A robotic finger's tip is built as two mirrored halves joined on its mid-plane. Design the half that faces away from the hand. Positions are from the middle hinge's centre.

- Hinge: 2 mm pin, held fast in the tip, in a fork 10.4 mm wide. The fork's cheeks have round ends that reach 4 mm ahead of the pin, and slope back toward the palm. The tip bends 72°.
- A link 1.5 mm thick, with eyes of 2.5 mm radius, runs on the mid-plane. It pulls on a second 2 mm pin, 5.4 mm toward the palm and 1.8 mm ahead, with up to 15 N. The link is 2.4 mm wide between its eyes. Its far pin lies 3.8 mm toward the back and 24.2 mm behind when the finger is straight; as the tip bends, the link swings 68° toward the palm in it.
- Two dowels, 2 × 6 mm, locate the halves: 4.8 mm toward the palm and 10.5 ahead, and 9.2 and 22.5.
- The tip must reach at least 30 mm ahead and grip smooth objects.
- Loads 26.5 mm ahead: 2 N on the pad, 20 N from the side.
- 20 a year, no moulds.

The split lets the half print in ABS with its flat seam on the bed. The link's slot then lies open at the seam, 1 mm deep in this half, where it is easy to clean out. The layers also run along the finger, which suits bending toward the palm.

The half tongue is 4.9 mm thick, so the joined pair leaves 0.3 mm each side in the fork. Both pivot bores are 1.98 mm, to hold their pins by a press fit; they are reamed through the glued pair so that they line up. The dowel holes are 2.03 mm wide and 3.8 mm deep, which leaves room for glue behind a 6 mm dowel.

The body rounds off 33 mm ahead of the hinge. Its heel is cut on a slant, to clear the fork when bent. Eleven ridges, 0.4 mm high at 1.5 mm pitch, cross the flank for grip and fade out toward the pad and the back. They don't help the pad hold a smooth object: bare ABS there, at a friction of about 0.3, would hold only 0.6 N against slipping with its 2 N. So the glued pair gets a strip of soft, self-adhesive rubber over the pad, across the seam, 1 mm thick, 8 wide and 12 long, from 18 to 30 mm ahead; at a friction of about 0.8 it holds 1.6 N. The strip's ends are cut round, as square corners would lift where the tip narrows. It goes on after the bores are reamed.

CAD program (FreeCAD, mm):

```python
"""Fingertip outer half. Half of the rounded tip and of its tongue, with half of the slot for the link.

x points away from the hand, from the seam; y toward the finger's back; z ahead, to the tip.
The middle hinge's centre lies at y 7, z 21.5, not at the origin.
The pad, on the palm side from z 39.5 to 51.5, is left smooth for a rubber strip that is stuck over both halves.
"""

import math
import FreeCAD as App
import Part
from FreeCAD import Vector

MIDDLE = (7, 21.5)
ANCHOR = (10.8, -2.7)  # the link's far pin, with the finger straight
CRANK = (1.6, 23.3)  # the link's pin in the fingertip
PIN = 2
FREE = 0.03
PRESS = 0.02
SIDE_PLAY = 0.3
DRILL_POINT = 118
LEAD_IN = 0.3
CHANNEL_W = 10.4
TIP_ROWS = [(23, 6.2, 5.6, 5.5), (27, 5.2, 7, 6.7), (31, 3.5, 7.6, 7.1), (35, 1.5, 7.6, 7), (40, -0.6, 7.2, 6.5), (45, -2.2, 6.5, 5.4),
            (49, -2.9, 5.5, 4.4), (52, -3, 4, 3.1), (53.8, -3, 2.3, 1.8), (54.5, -3, 0.8, 0.6)]  # z, y of the middle, half width, half depth
TIP_HEEL = [(-4, 22), (7, 30.3), (14, 30.3)]  # (y, z) of its lower edge
HUB_R, CRANK_R, TONGUE_TOP = 3, 2.5, [(6.4, 30.5, 2), (1.6, 30.5, 1.5)]
SEAM = 0.25
PAST_SEAM = 0.1  # the tip's bevels run on this far, until the seam is cut flat
RIDGES, RIDGE_PITCH, RIDGE_W, RIDGE_H = 11, 1.5, 0.9, 0.4  # across each flank; they run out toward pad and back
RIDGES_AT, RIDGE_LEAN = (0.2, 38), 20  # (y, z) of the middle one; degrees
DOWELS = [(2.2, 32), (-2.2, 44)]
DOWEL_DEPTH = 3.8
LINK_T = 1.5
LINK_W = 2.4
LINK_EYE_R = 2.5
LINK_PLAY = 0.25
LINK_IN_TIP = (92, 164)
TONGUE_W = CHANNEL_W - 2 * SIDE_PLAY
LINK_SLOT = LINK_T + 2 * LINK_PLAY
LINK_L, LINK_HEADING = math.dist(ANCHOR, CRANK), math.degrees(math.atan2(CRANK[1] - ANCHOR[1], CRANK[0] - ANCHOR[0]))
FAR = 40  # past everything


def along(start, heading, ahead, left=0):
    """The point that lies ahead of start on a heading, and to the left of it."""
    c, s = math.cos(math.radians(heading)), math.sin(math.radians(heading))
    return start[0] + ahead * c - left * s, start[1] + ahead * s + left * c


def run_heading(a, b):
    """The heading of a belt from one wheel (x, y, radius) to the next; a negative radius turns right."""
    return math.degrees(math.atan2(b[1] - a[1], b[0] - a[0]) - math.asin((b[2] - a[2]) / math.dist(a[:2], b[:2])))


def wrap(wheels):
    """Tangents and arcs round wheels, as a belt lies."""
    edges = []
    for last, a, b in zip(wheels[-1:] + wheels[:-1], wheels, wheels[1:] + wheels[:1]):
        arriving, leaving = run_heading(last, a), run_heading(a, b)
        turn = (leaving - arriving) % 360
        start, middle, end = [Vector(0, *along(a, arriving + turn * share, 0, -a[2])) for share in (0, 0.5, 1)]
        edges.append(Part.Arc(start, middle, end).toShape())
        edges.append(Part.LineSegment(end, Vector(0, *along(b, leaving, 0, -b[2]))).toShape())
    return edges


def outline(wheels):
    """The face inside a closed belt."""
    return Part.Face(Part.Wire(wrap(wheels)))


def extrude_both(face, amount):
    """A face on the side plane, extruded by amount each way."""
    return face.translated(Vector(-amount, 0, 0)).extrude(Vector(2 * amount, 0, 0))


def drill(at, diameter, x0, x1, blind=False, lead_in=0):
    """A hole along x from x0 to x1; a blind one ends in the drill's point."""
    r, way = diameter / 2, Vector(math.copysign(1, x1 - x0), 0, 0)
    hole = Part.makeCylinder(r, abs(x1 - x0), Vector(x0, *at), way)
    if lead_in:
        hole = hole.fuse(Part.makeCone(r + lead_in, r, lead_in, Vector(x0, *at), way))
    if blind:
        point = r / math.tan(math.radians(DRILL_POINT / 2))
        hole = hole.fuse(Part.makeCone(r, 0, point, Vector(x1, *at), way))
    return hole


def make_tongue(wheels, width):
    """The inner half of a hinge, with a lead-in for the fork on both flanks."""
    tongue = extrude_both(outline(wheels), width / 2)
    rims = [e for e in tongue.Edges if abs(e.CenterOfMass.x) > width / 2 - 0.01]
    return tongue.makeChamfer(LEAD_IN, rims)


def link_room(eye, headings):
    """What one of the link's eyes needs to go in and to turn."""
    r = LINK_EYE_R + LINK_PLAY
    return outline([(*eye, r), *[(*along(eye, LINK_HEADING + heading, LINK_L / 2), r) for heading in headings]])


def tip_section(z, y, half_width, half_depth):
    """Half an ellipse, with a small bevel at the seam."""
    bevel = min(SEAM, half_depth / 4)
    reach = math.acos(bevel / half_width)
    arc = Part.ArcOfEllipse(Part.Ellipse(Vector(0, y, z), half_width, half_depth), -reach, reach)
    palm, back = arc.StartPoint, arc.EndPoint
    inset = bevel + PAST_SEAM
    seam = Part.makePolygon([back, Vector(-PAST_SEAM, back.y - inset, z), Vector(-PAST_SEAM, palm.y + inset, z), palm])
    return Part.Wire([arc.toShape(), *seam.Edges])


def loft(sections):
    """A smooth solid through the sections."""
    return Part.makeLoft(sections, True, False, False, 8)


def make_ridges():
    """Slices of a body that is wider and shallower than the fingertip, so they stand out of its flank only."""
    body = loft([tip_section(z, y, half_width + RIDGE_H, half_depth - RIDGE_H) for z, y, half_width, half_depth in TIP_ROWS[:-2]])
    slices = []
    for i in range(RIDGES):
        middle = (i - (RIDGES - 1) / 2) * RIDGE_PITCH
        ridge = Part.makeBox(FAR, FAR, RIDGE_W, Vector(TONGUE_W / 4, -FAR / 2, middle - RIDGE_W / 2))
        slices.append(ridge.rotated(Vector(0, 0, 0), Vector(1, 0, 0), RIDGE_LEAN).translated(Vector(0, *RIDGES_AT)))
    return body.common(Part.makeCompound(slices))


half = loft([tip_section(*row) for row in TIP_ROWS])
half = half.fuse(make_ridges())

heel = [Vector(0, *p) for p in [*TIP_HEEL, (TIP_HEEL[-1][0], 0), (TIP_HEEL[0][0], 0), TIP_HEEL[0]]]
half = half.cut(extrude_both(Part.Face(Part.makePolygon(heel)), FAR))

half = half.fuse(make_tongue([(*MIDDLE, HUB_R), *TONGUE_TOP, (*CRANK, CRANK_R)], TONGUE_W))
half = half.cut(Part.makeBox(FAR, 2 * FAR, 2 * FAR, Vector(-FAR, -FAR, 0)))

half = half.cut(extrude_both(link_room(CRANK, LINK_IN_TIP), LINK_SLOT / 2))
link_w = LINK_W + 4 * LINK_PLAY
link = Part.makeBox(LINK_SLOT, LINK_L, link_w, Vector(-LINK_SLOT / 2, 0, -link_w / 2))
half = half.cut(link.rotated(Vector(0, 0, 0), Vector(1, 0, 0), LINK_HEADING + 180).translated(Vector(0, *CRANK)))

for pivot in (MIDDLE, CRANK):
    half = half.cut(drill(pivot, PIN - PRESS, TONGUE_W / 2, 0, lead_in=LEAD_IN))
for place in DOWELS:
    half = half.cut(drill(place, PIN + FREE, 0, DOWEL_DEPTH, blind=True, lead_in=LEAD_IN))

result = half.removeSplitter()
Part.show(result)
```
